The middle of a robot's front needs a cover that also carries a bumper and a camera's window. Positions are in mm ahead of the body's flat front wall, off the centre line and above the ground. The wall has M4 threads 70 to each side, at 300 and 490 up, and a camera 40 wide, 30 high and 28 deep at 492 up. Side covers begin 100 off centre; their front edges stand 61 ahead at 270 up, 65 at 350, 55 at 440 and 31 at 526, where a deck lies on top. A sheet ends below at 268. The window is a flat triangular pane, 2 thick, 132 wide and 67 tall, point down; its tip is 56 ahead and 456 up, and it leans back 20 degrees. The bumper takes two 3.5 x 25 screws from behind, 40 off centre and 417 up. It meets knocks and rain; 20 are made a year.

The face bulges in two directions and carries posts, a window seat and bumper seats, so I print it in PA12 powder as a hollow shell, open at the back. The face is 4 mm thick, measured fore and aft; sides, top and bottom are 3 mm.

Four 16 mm posts stand on the body's wall. An 8.6 mm hole runs down each from the front to a 4 mm floor, so the M4 screws are short and a straight driver reaches them.

For the bumper, solid pads behind the face end 51 mm ahead of the wall. They are about 14 mm thick, so 11 mm of each 25 mm screw goes into the bumper. Nearly 3 mm of that is its point, which leaves about 8 mm of full thread, where two diameters (7 mm) are usual. Pads that end 47 mm ahead would be about 18 mm thick and leave only about 4 mm, too little for a bumper that meets knocks.

The pane lies in a recess about 3 to 4 mm deep, so 1 to 2 mm under the face, with 0.3 mm of play. The opening is 6 mm smaller all round, which leaves a ledge to bond it on. The sides stop 99.7 mm off centre, to clear the side covers.

The model, in CadQuery:

```python
"""Front panel. x points ahead, and the body's front wall is at x = 405 (TUB_X); z is the height above the ground."""

import math
import cadquery as cq

RIGHT, LEFT = -1, 1  # the sign of y
SIDES = (RIGHT, LEFT)
CLEAR = {2.5: 2.9, 3: 3.4, 3.5: 4, 4: 4.5, 5: 5.5, 6: 6.6, 8: 9, 10: 11, 14: 15}
TAPPING_D = 3.5

WINDOW_T = 2
DECK_Z = 530
DECK_T = 4
WALL = 4
BODY_FRONT = 436
DECK_HALF = 243.5
TUB_X = 405
FASCIA_LOW, FASCIA_TOP, CENTRE_HALF = 270, DECK_Z - DECK_T, 100
FASCIA_ROWS = [(FASCIA_LOW, 466, 482), (350, 470, 486), (440, 460, 468), (FASCIA_TOP, 436, 437)]  # z; x at the centre panel's edge and on the centre line
FASCIA_SCREWS = [(side * 70, z) for side in SIDES for z in (300, 490)]  # y, z
VEE_WINDOW = [(-66, 67), (0, 0), (66, 67)]  # a flat pane; its outer face, from its tip
VEE_TILT = math.radians(20)
VEE_PLANE = cq.Plane((461, 0, 456), (0, 1, 0), (math.cos(VEE_TILT), 0, math.sin(VEE_TILT)))
BUMPER_TIP_X = 501
BUMPER_SCREWS = [(side * 40, 417) for side in SIDES]
BUMPER_SEAT = 456  # where the bumper's screws bear


def fascia_body(inset):
    """The bulging front, or what lies so far under its face."""
    wires = []
    for z, edge, centre in FASCIA_ROWS:
        half = [(TUB_X - inset, DECK_HALF + inset), (BODY_FRONT - inset, DECK_HALF + inset), (edge - inset, CENTRE_HALF)]
        points = [*half, (centre - inset, 0), *((x, -y) for x, y in half[::-1])]
        wires.append(cq.Wire.makePolygon([cq.Vector(x, y, z) for x, y in points], close=True))
    return cq.Workplane(obj=cq.Solid.makeLoft(wires))


def rods(places, r, x0, x1):
    """Cylinders along x, between two values of x."""
    return cq.Workplane("YZ", origin=(x0, 0, 0)).pushPoints(places).circle(r).extrude(x1 - x0)


def slab(half, low, top):
    """A box about the centre line, deeper than the front."""
    return cq.Workplane(origin=(0, 0, low)).box(600, 2 * half, top - low, centered=(False, True, False))


def fascia_piece(half, screws, more_bosses=()):
    """A hollow slice of the front, on bosses that stand on the body's front wall."""
    piece = (
        fascia_body(WALL)
        .intersect(slab(half - 3, FASCIA_LOW + 3, FASCIA_TOP - 3))
        .cut(rods([*screws, *more_bosses], 8, TUB_X - 5, TUB_X + 95))
    )
    return (
        fascia_body(0)
        .intersect(slab(half, 0, 600))
        .cut(piece)
        .cut(rods(screws, 4.3, TUB_X + 4, TUB_X + 104))
        .cut(rods(screws, CLEAR[4] / 2, TUB_X, TUB_X + 4))
    )


def vee_prism(grow, depth):
    """From a depth behind the pane's face, out through the fascia."""
    prism = (
        cq.Workplane(origin=(0, 0, -depth))
        .polyline(VEE_WINDOW)
        .close()
        .offset2D(grow, "intersection")
        .extrude(depth + 10)
    )
    return cq.Workplane(obj=prism.val().moved(cq.Location(VEE_PLANE)))


# the pane's seat
seat = vee_prism(3, WINDOW_T + 3).intersect(fascia_body(1))

result = (
    fascia_piece(CENTRE_HALF - 0.3, FASCIA_SCREWS, BUMPER_SCREWS)
    .cut(rods(BUMPER_SCREWS, 8.5, BUMPER_SEAT - 60, BUMPER_SEAT))
    .union(seat)
    .cut(vee_prism(-6, 2 * WALL))
    .cut(vee_prism(0.3, WINDOW_T))
    .cut(rods(BUMPER_SCREWS, CLEAR[TAPPING_D] / 2, BUMPER_SEAT, BUMPER_TIP_X))
)
```
